Subject: the gear that turns a hand crank's motion into the stroke of a tap changer's slider. One per transformer, 300 a year.

The crank moves in four steps of 80 degrees, and each step must shift the slider by 26.2 mm. The slider's front edge is a rack of laminate, module 1.5 with a pressure angle of 20 degrees. Its pitch line runs 18.75 mm from the shaft's axis, and its tooth tips 17.25 mm. The rack is 35 mm high.

The shaft is 15.95 mm in diameter here. A 5 x 28 mm spring pin crosses it 27 mm above the lower deck and drives the gear. With the crank in its middle setting this pin points at the rack, where a gap between two teeth is waiting.

Upper and lower deck are 35.5 mm apart, and the gear must turn freely between them. The crank is pushed with about 65 N at radius 112 mm. The gear stays under transformer oil and moves only a few times a day at most.

A pitch radius of 18.75 mm turns 80 degrees into 18.75 x 1.396 = 26.2 mm, and at module 1.5 that means 25 teeth.

The tooth force is 65 x 112 / 18.75 = 388 N. On a 19 mm face the root stress is about 388 / (19 x 1.5 x 0.34) = 40 MPa, so unhardened mild steel will do, and the oil keeps it from rusting. The blank is turned and its 16 mm bore reamed in one chucking, so the hobbed teeth run true. The teeth are 0.15 mm thin for backlash.

A hub above the teeth takes the cross pin. Its 30 mm diameter hides the 28 mm pin and clears the rack's tips by 2.25 mm. It is also smaller than the teeth's 33.75 mm root circle, so the hob can run out over it.

The pin's hole lines up with a tooth. With the slider put in its middle position, this sets it in step with the crank.

The whole gear is 33 mm long, which leaves 2.5 mm between the decks.

The model, in CadQuery:

```python
"""Tap pinion. Involute teeth, one of them along x, as is the hub's cross pin.

z = 0 is the gear's lower face, which runs 1 mm above the lower deck.
"""

from math import acos, cos, degrees, pi, radians, sin, tan
import cadquery as cq

GEAR_MODULE = 1.5
PINION_TEETH = 25
PRESSURE_ANGLE = 20
BACKLASH = 0.15
PINION_R, TOOTH_PITCH = GEAR_MODULE * PINION_TEETH / 2, pi * GEAR_MODULE
PINION_H, PINION_FACE, PINION_HUB_D, PINION_BORE = 33, 19, 30, 16
PINION_PIN_Z = (PINION_FACE + PINION_H) / 2
PIN_D = 5


def polar(radius, angle):
    return radius * cos(radians(angle)), radius * sin(radians(angle))


base, root, tip = PINION_R * cos(radians(PRESSURE_ANGLE)), PINION_R - 1.25 * GEAR_MODULE, PINION_R + GEAR_MODULE


def unwound(radius):
    return tan(acos(base / radius)) - acos(base / radius)


def flank(radius):
    """Angle from the middle of a tooth to its flank."""
    return degrees((TOOTH_PITCH / 2 - BACKLASH) / 2 / PINION_R + unwound(PINION_R) - unwound(radius))


step = 360 / PINION_TEETH
profile = cq.Workplane("XY").moveTo(*polar(root, -flank(base)))
for i in range(PINION_TEETH):
    mid = i * step
    profile = (
        profile.lineTo(*polar(base, mid - flank(base)))
        .threePointArc(polar(PINION_R, mid - flank(PINION_R)), polar(tip, mid - flank(tip)))
        .threePointArc(polar(tip, mid), polar(tip, mid + flank(tip)))
        .threePointArc(polar(PINION_R, mid + flank(PINION_R)), polar(base, mid + flank(base)))
        .lineTo(*polar(root, mid + flank(base)))
        # root of the gap up to the next tooth
        .threePointArc(polar(root, mid + step / 2), polar(root, mid + step - flank(base)))
    )

hub = cq.Workplane("XY").workplane(offset=PINION_FACE).circle(PINION_HUB_D / 2).extrude(PINION_H - PINION_FACE)
bore = cq.Workplane("XY").circle(PINION_BORE / 2).extrude(PINION_H)
pin = cq.Workplane("YZ").center(0, PINION_PIN_Z).circle(PIN_D / 2).extrude(PINION_HUB_D, both=True)

result = profile.close().extrude(PINION_FACE).union(hub).cut(bore).cut(pin)
```
